- One of four legs between a drone's frame and its landing skids.
- Datum: the floor of the upper socket, a slit clamp of 16.1 bore and 27 deep.
- The lower socket has a 16.2 bore and is 34.6 deep. Its floor lies 420 from the datum, and an M3 bolt crosses it at 394.4.
- The leg leans 32.6° from vertical.
- In a firm landing the ground pushes up with 184 N at the skid's centre, 429 along the leg's axis.
- It stands in wet grass and is clamped between aluminium above and nylon below.
- Aerial brackets are bonded on at any height, so the outside stays smooth.
- Needed: 400 a year.

Because the leg leans, a landing bends it. From the upper clamp's mouth to the skid is 402 mm along the axis and 217 mm sideways, so 184 N makes 40 N·m there.

A 16 × 13 tube has a section modulus of 227 mm³, which gives 176 MPa. 7075-T6 yields near 500, so a harder landing still leaves the leg straight. 

Drawn tube needs only a saw cut to 420 and one drilled hole. The hole is 3.4, through both walls, 25.6 from the lower end. It is close to the skid, where bending is small, and its bolt keeps the leg in its socket should the clamp slacken.

Nothing else breaks the surface, so brackets slide on from below. Paint protects it in wet grass.

The model, in OpenSCAD:

```openscad
// Leg. Its upper end is at z = 0, on the floor of the upper socket, and z points down the leg.

$fn = 96;
eps = 0.01;

CLEAR_3 = 3.4;
ARM_Z = 410;
FRAME_GAP = 45;
LOWER_T = 4;  // thickness of the frame's bottom plate, under which the upper sockets are fixed
FLOOR_Z = ARM_Z - FRAME_GAP / 2;
BELLY_Z = FLOOR_Z - LOWER_T;
LEG_TILT = 30.5;
LEG_SPLAY = 12;
LEG_D = 16;
LEG_WALL = 1.5;
LEG_SINK = 9;
LEG_SHORT = 9;
FOOT_D = 28;
LEG_BOLT_Z = 35;
SKID_Z = FOOT_D / 2;
LEG_DROP = (BELLY_Z - SKID_Z) / cos(LEG_TILT);
LEG_SPAN = LEG_DROP / cos(LEG_SPLAY);
LEG_L = round(LEG_SPAN - LEG_SINK - LEG_SHORT);
LEG_BOLT_AT = LEG_SPAN - LEG_SINK - LEG_BOLT_Z;

module tube(outside, wall, length) {
    linear_extrude(length)
        difference() {
            circle(d = outside);
            circle(r = outside / 2 - wall);
        }
}

difference() {
    tube(LEG_D, LEG_WALL, LEG_L);
    translate([0, 0, LEG_BOLT_AT])
        rotate([0, 90, 0])
            cylinder(d = CLEAR_3, h = LEG_D + 2 * eps, center = true);
}
```
